A hardened steel worm drives this wheel at 30:1. The worm has one right-hand start, normal module 1.5, a 20 degree pressure angle, 11 mm pitch diameter, 14 mm outside and a lead of 4.757 mm. Its axis crosses the wheel's at 90 degrees, 28 mm away, in the wheel's middle plane. At assembly the worm shaft is screwed in past the wheel, with a 7 mm tip leading on the worm's axis.

The wheel sits on a 17.03 mm shaft seat between a collar and a circlip 18 mm apart. A 5 x 5 x 14 key with round ends stands 2 mm out of the shaft. The room around it is 54 mm across. It turns both ways at 100 rpm in grease, with 6.7 N m continuous and 20 N m at peak. The teeth's own backlash should stay near 10 minutes of arc; the end play of the worm's ball bearing brings the output to 25. We build 3,000 units a year, with one wheel in each.

Sliding against hardened steel calls for phosphor bronze. A plain helical gear would touch the worm at points, so I throat the wheel: its teeth wrap the worm and bear along lines across an 8 mm face. The hob is a copy of the worm, fed in radially.

Thirty teeth give a pitch diameter of 45.4 mm; a shift of -0.14 module brings the centres to 28 mm. The tooth gaps are 0.06 mm wider than the thread, which is 0.06/22.7, or 9 minutes of arc. The throat has a radius of 4 mm about the worm's axis, so the 7 mm tip passes. Tooth ends are eased by 0.08 mm, where grease is drawn in.

The hub, 30 mm across, fills the 18 mm between collar and circlip. At 20 N m the key presses on the bronze with 2,350 N over 9 x 2 mm, or 131 MPa.

CAD program (CadQuery, mm):

```python
"""Worm wheel."""

import math
import cadquery as cq

CENTRES = 28              # worm axis to output axis
LEAD_IN = 0.5
MODULE, TEETH, PRESSURE_ANGLE = 1.5, 30, 20           # normal module; one start, right hand, flank form ZA
WORM_PITCH_D = 11
LEAD_ANGLE = math.degrees(math.asin(MODULE / WORM_PITCH_D))
WORM_LEAD = math.pi * MODULE / math.cos(math.radians(LEAD_ANGLE))
WHEEL_PITCH_D = TEETH * WORM_LEAD / math.pi
TIP_CLEAR, BACKLASH = 0.2 * MODULE, 0.06              # with the end play of the worm's ball bearing, 25 minutes of arc at the output
WORM_D = WORM_PITCH_D + 2 * MODULE
HOB_D, HOB_CORNER = WORM_D + 2 * TIP_CLEAR, 0.3       # the wheel's hob is a copy of the worm
WHEEL_D, WHEEL_W, WHEEL_EDGE = 48.5, 8, 0.8           # over the horns, and their chamfer
THROAT_R = WORM_PITCH_D / 2 - MODULE                  # the throat wraps the worm
END_RELIEF, HORN_RELIEF = 0.08, 0.25                  # the teeth are eased at their ends, where the grease is drawn in, and at each flank's sharper horn
HUB_D, HUB_W, WHEEL_BORE = 30, 18, 17
WHEEL_KEY = 5
HUB_KEY_DEPTH = 2.3


def tan(degrees):
    return math.tan(math.radians(degrees))


def polar(r, degrees):
    return (r * math.cos(math.radians(degrees)), r * math.sin(math.radians(degrees)))


def wheel_profile():
    """The wheel's blank (r, z), outside, from one face of the hub to the other."""
    half = [(HUB_D / 2 - LEAD_IN, HUB_W / 2), (HUB_D / 2, HUB_W / 2 - LEAD_IN), (HUB_D / 2, WHEEL_W / 2),
            (WHEEL_D / 2 - WHEEL_EDGE, WHEEL_W / 2), (WHEEL_D / 2, WHEEL_W / 2 - WHEEL_EDGE)]
    return [(r, -z) for r, z in half] + half[::-1]


def hobbed_flank(z, side, eased=0.0):
    """One flank of the tooth gap on +x, at the height z, from the root outward: what the hob's thread leaves as it rolls on the pitch circle."""
    pitch, rise, corner = WHEEL_PITCH_D / 2, WORM_LEAD / (2 * math.pi), HOB_D / 2 - HOB_CORNER

    def cut(centre, angle):
        """The point that is cut by the hob's rounded corner at this angle of its face; the corner's centre lies at this radius of the hob."""
        out, up = polar(HOB_CORNER + eased, angle)
        r, half = centre + up, WORM_LEAD / 4 + BACKLASH / 2 - (centre - WORM_PITCH_D / 2) * tan(PRESSURE_ANGLE) - HOB_CORNER / math.cos(math.radians(PRESSURE_ANGLE)) + out
        depth = math.sqrt(r ** 2 - z ** 2)
        x, along = CENTRES - depth, rise * math.atan2(z, depth) + side * half
        y = (x - pitch) / (-rise * z / r ** 2 - side * tan(angle) * depth / r)
        return polar(math.hypot(x, y), math.degrees(math.atan2(y, x) - (y - along) / pitch))

    path = [*(cut(corner, a) for a in range(90, PRESSURE_ANGLE, -1)), *(cut(corner - k / 100, PRESSURE_ANGLE) for k in range(int(100 * (corner - abs(z)))))]
    root, horn = math.hypot(*path[0]), side * HORN_RELIEF * max(-side * z, 0) / (WHEEL_W / 2)
    flank = {f: min(path, key=lambda p: abs(math.hypot(*p) - root - f * (WHEEL_D / 2 + 0.3 - root))) for f in (0, 0.03, 0.12, 0.28, 0.5, 0.75, 1)}
    return [(x, y + horn * f ** 2) for f, (x, y) in flank.items()]


sections = []
for across in (-1.01, -0.92, -0.8, -0.6, -0.3, 0, 0.3, 0.6, 0.8, 0.92, 1.01):
    z = across * WHEEL_W / 2
    left, right = (hobbed_flank(z, side, END_RELIEF * across ** 20) for side in (1, -1))
    section = cq.Workplane("XY", origin=(0, 0, z)).spline(left).lineTo(*right[-1]).spline(right[::-1]).close()
    sections.append(section.val())
gap = cq.Solid.makeLoft(sections)
gaps = cq.Workplane("XY").polarArray(0, 180 / TEETH, 360, TEETH).eachpoint(lambda loc: gap.moved(loc))

bore, end = WHEEL_BORE / 2, HUB_W / 2
wheel = (
    cq.Workplane("XZ")
    .polyline([(bore + LEAD_IN, -end), *wheel_profile(), (bore + LEAD_IN, end), (bore, end - LEAD_IN), (bore, LEAD_IN - end)])
    .close()
    .revolve(360, (0, 0), (0, 1))
    .cut(cq.Workplane(obj=cq.Solid.makeTorus(CENTRES, THROAT_R)))
    .cut(gaps)
    .cut(cq.Workplane("XY").box(bore + HUB_KEY_DEPTH, WHEEL_KEY, HUB_W, centered=(False, True, True)))
)

result = wheel
```
